A control box of about 60 kg hangs beside a cart's main girder on two upright supports. Heights count down from the deck's underside, distances outward from the girder's side. The box's back lies at 100 mm. On each support two M8 bolts enter at heights 210 and 450, and after passing the box they have 8 mm of thread left. The girder's bottom flange, 16 mm thick, ends at height 300 and, like the deck, is there to be joined to. The floor is at 590, and the lowest 50 mm must stay free. The box's centre of mass is about 130 mm in front of its back. We use 120 a year.

The support has to bridge a 100 mm gap, so I take a hollow section of 100 x 50 mm: its depth fills the gap exactly, without brackets or packers. It is welded to the deck at the top and to the girder's flange on the way down.

The load is small. Half the box, 300 N at 130 mm, makes 39 N m, which the bolts take as a couple of 160 N over their 240 mm spacing. The wall is therefore chosen for the thread: 8 mm gives the M8 bolts all the engagement they have length for, and no nut is needed inside a closed section. At 480 mm the strap ends 30 mm below the lower bolt and 110 mm above the floor. It is S235, sawn square, tapped and painted with the frame.

The part in OpenSCAD (millimetres):

```openscad
// Box strap. The origin lies on the box's back, midway between the bolts: 330 below the deck's underside and 100 out from the girder's side.
// x runs outward and z up. The constants count up from the floor and out from the cart's middle.

$fn = 96;
eps = 0.01;

DECK_Z = 600;
DECK_T = 10;
UNDER = DECK_Z - DECK_T;
GIRDER_X = 570;
GIRDER_W = 200;
GIRDER_IN = GIRDER_X - GIRDER_W / 2;
BOX_BACK = 770;
BOX_Z = 260;
BOX_BOLTS = [1100, 240];
STRAP_W = 50;
STRAP_D = BOX_BACK - GIRDER_IN - GIRDER_W;
STRAP_T = 8;
STRAP_Z = 110;

SIDES = [1, -1];

module rounded_rectangle(x, y, r) {
    offset(r = r)
        square([x - 2 * r, y - 2 * r], center = true);
}

module strap() {
    difference() {
        translate([-STRAP_D / 2, 0, STRAP_Z - BOX_Z])
            linear_extrude(height = UNDER - STRAP_Z)
                difference() {
                    rounded_rectangle(STRAP_D, STRAP_W, 2 * STRAP_T);
                    rounded_rectangle(STRAP_D - 2 * STRAP_T, STRAP_W - 2 * STRAP_T, STRAP_T);
                }
        for (s = SIDES)
            translate([-STRAP_T - eps, 0, s * BOX_BOLTS[1] / 2])
                rotate([0, 90, 0])
                    cylinder(d = 8, h = STRAP_T + 2 * eps);
    }
}

strap();
```
